An air cylinder swings a row of forks by pushing on a lever. This part connects the cylinder's rod eye to the lever.

- The lever is a 20 mm steel plate with a 20.4 mm hole; the part is fixed in it for good.
- The rod eye has a 20 mm bore and is 25 mm wide. It swings through about 70 degrees on this part and must come off for service from the free end.
- The eye's near face runs 7.5 mm from the lever, so that its housing clears the plate.
- The cylinder and its rod lock load it with up to 5 kN, square to the axis.
- 240 a year, in a dusty hall.

The eye hangs beside the lever, so the pin is a cantilever. The force acts 7.5 + 12.5 = 20 mm from the plate and bends the 20 mm spigot with 100 N m, or 127 MPa. S355 takes that with a margin of nearly three and still welds well to the lever.

Everything is round on one axis, so the pin is turned from bar. A 28 mm collar, 7.5 mm thick, sets the eye's distance and gives the spigot a shoulder to seat against. The spigot is 25 mm long and stands 5 mm out of the back of the lever, where a weld can run round it. That weld alone is not enough: the spigot lies loose in its 20.4 mm hole, and held only at the back it could bend over 40 mm, with 200 N m or 255 MPa, which leaves a margin of 1.4. So a 5 mm fillet weld must also run round the collar on the front of the lever. The 20 mm in the sum above counts on it, and it stays 2.5 mm short of the eye's near face.

The journal measures 19.95 mm, so the eye swings freely. A groove 19 mm in diameter and 1.3 mm wide takes a standard circlip. It starts 25.2 mm from the collar and leaves the eye 0.2 to 0.3 mm of end play. Chamfers at both ends help assembly.

The model, in build123d:

```python
"""Crank pin."""

from build123d import *

PIN_D = 20
PIN_PLAY = 0.05
PIN_END = 5
CIRCLIP_GROOVE = (19, 1.3)
LEVER_T = 20
CRANK_COLLAR = (28, 7.5)
ROD_END_W = 25


def turned(*outline):
    """Solid about z from (radius, z) corners."""
    with BuildPart() as part:
        with BuildSketch(Plane.XZ):
            with BuildLine():
                Polyline(*outline, close=True)
            make_face()
        revolve(axis=Axis.Z)
    return part.part


def pin_shank(grip):
    """Outline of a journal from z = 0, with a circlip groove beyond its grip."""
    r, root, far = (PIN_D - PIN_PLAY) / 2, CIRCLIP_GROOVE[0] / 2, grip + CIRCLIP_GROOVE[1]
    return [(r, 0), (r, grip), (root, grip), (root, far), (r, far), (r, far + PIN_END - 1), (r - 1, far + PIN_END), (0, far + PIN_END)]


d, collar = CRANK_COLLAR
back = -collar - LEVER_T - PIN_END

result = turned((0, back), (PIN_D / 2 - 1, back), (PIN_D / 2, back + 1), (PIN_D / 2, -collar), (d / 2, -collar), (d / 2, 0), *pin_shank(ROD_END_W + 0.2))
```
